This lid covers the open top of a starter-battery box on the side of an outdoor mower, keeping off rain and grass and coming away for service without moving the box. The box is 264 mm long and reaches 102.5 mm out from an upright steel wall; from its rim, the wall rises another 44 mm and offers two M6 threads 16 mm up, each 60 mm in from an end of the box. A foam block under the lid, centred 26.5 mm from the wall and 96 mm from one end of the box, holds down the 5.5 kg battery and can push up with 160 N on a jolt; 200 lids are needed a year.

Rain should drip off clear of the box's front and the screws should be reached from outside, so the section is a Z: a flange up the wall, a flat top, and a lip down the front. It is 1.5 mm S235, laser-cut with two folds and powder coated.

The rear flange rises 25 mm above the rim and takes both screws. The front lip hangs 18 mm below the rim and stands about 2 mm off the box, so the lid drops on without scraping paint. The top overhangs each end by 2 mm. The ends have no lip, which keeps the blank simple but makes them the weak side for driven rain.

The foam pushes near the wall, where the lid is stiffest: 160 N × 25 mm = 4 N m. The two screws take this, not the whole fold, and the foam sits a quarter of the way from one to the other, so the nearer screw bears 3 N m. The flange feels this moment in full from the fold up to the screw, so it is worst at the lower edge of the 10.5 mm head, where a spread at 45° from the head's middle takes in only 21 mm of flange: 3000 N mm / (21 × 1.5² / 6 mm³) is about 380 MPa, over the 235 MPa at which S235 yields. A hard jolt would leave the flange bent there, so the lid must change to 2 mm sheet, which brings the stress down to about 215 MPa.

The model, in build123d:

```python
"""Box lid, in the mower's coordinates: x runs along the box, whose ends lie at -52 and 212; y runs outward, with the wall's face at 302.5; z is up, with the box's rim at 628."""

from math import radians, sin, tan
from build123d import *

UP = Vector(0, 0, 1)
ACROSS = Vector(0, 1, 0)
CLEAR = {3: 3.4, 4: 4.5, 5: 5.5, 6: 6.6, 8: 9, 10: 11, 12: 13.5, 16: 17.5}  # clearance holes
SKIN = 1.5
PANEL = 2
PLATE = 6
TOP_Y = 280
RAIL_Y = 413
TRAY_TAB_OFF = 14.5
TRAY_TAB_Y, HANGER_TAB_Y = (y + TRAY_TAB_OFF for y in (RAIL_Y, TOP_Y))
TRAY_IN = HANGER_TAB_Y + PLATE
BOX_FRONT = -52
BOX_REAR = 212
BOX_OUT = 405
BOX_TOP = 628


def rounded_edges(points, radii, closed=False):
    """Lines through the points, with an arc of the given radius at each corner."""
    points, stops = [Vector(p) for p in points], []
    for k, (p, r) in enumerate(zip(points, radii)):
        if not r or not closed and k in (0, len(points) - 1):
            stops.append((p, None, p))
            continue
        back, on = (points[k - 1] - p).normalized(), (points[(k + 1) % len(points)] - p).normalized()
        half = radians(back.get_angle(on)) / 2
        stops.append((p + back * (r / tan(half)), p + (back + on).normalized() * (r / sin(half) - r), p + on * (r / tan(half))))
    edges = []
    for k, (start, middle, end) in enumerate(stops):
        if middle is not None:
            edges.append(Edge.make_three_point_arc(start, middle, end))
        following = stops[(k + 1) % len(stops)][0]
        if (closed or k < len(stops) - 1) and (following - end).length > 1e-6:
            edges.append(Edge.make_line(end, following))
    return edges


def outline(points, radius=0):
    """A face through (x, y) or (x, y, corner radius) points."""
    if sum(a[0] * b[1] - b[0] * a[1] for a, b in zip(points, points[1:] + points[:1])) < 0:
        points = points[::-1]
    return Face(Wire(rounded_edges([p[:2] for p in points], [p[2] if len(p) > 2 else radius for p in points], True)))


def beside(line, distance, radius=0):
    """A line of (x, y) or (x, y, radius) points moved to its left; its corners keep their centres."""
    points, moved = [Vector(p[:2]) for p in line], []
    ways = [(b - a).normalized() for a, b in zip(points, points[1:])]
    for k, p in enumerate(points):
        before, after = ways[max(k - 1, 0)], ways[min(k, len(ways) - 1)]
        q = p + UP.cross(before + after) * (distance / (1 + before.dot(after)))
        r = line[k][2] if len(line[k]) > 2 else radius
        turn = before.cross(after).Z
        moved.append((q.X, q.Y, r - distance * (1 if turn > 0 else -1) if abs(turn) > 1e-9 else 0))
    return moved


def folded(middle, t, radius=None):
    """The section of a folded sheet of thickness t about its middle line; the inside radius is t unless given."""
    r = (radius or t) + t / 2
    return outline(beside(middle, t / 2, r) + beside(middle, -t / 2, r)[::-1])


def drill(d, way, *points, reach=12):
    """Holes in the open part, reaching to both sides of each point."""
    add([Solid.make_cylinder(d / 2, 2 * reach, Plane(Vector(p) - Vector(way) * reach, z_dir=way)) for p in points], mode=Mode.SUBTRACT)


LID_SCREWS = [(x, BOX_TOP + 16) for x in (BOX_FRONT + 60, BOX_REAR - 60)]

back, out, top = TRAY_IN + PANEL + SKIN / 2, BOX_OUT + SKIN, BOX_TOP + SKIN / 2
with BuildPart() as lid:
    with BuildSketch(Plane.YZ.offset(BOX_FRONT - 2)):
        add(folded([(back, BOX_TOP + 25), (back, top), (out + SKIN, top), (out + SKIN, BOX_TOP - 18)], SKIN))
    extrude(amount=BOX_REAR - BOX_FRONT + 4)
    drill(CLEAR[6], ACROSS, *[(x, back, z) for x, z in LID_SCREWS])

result = lid.part
```
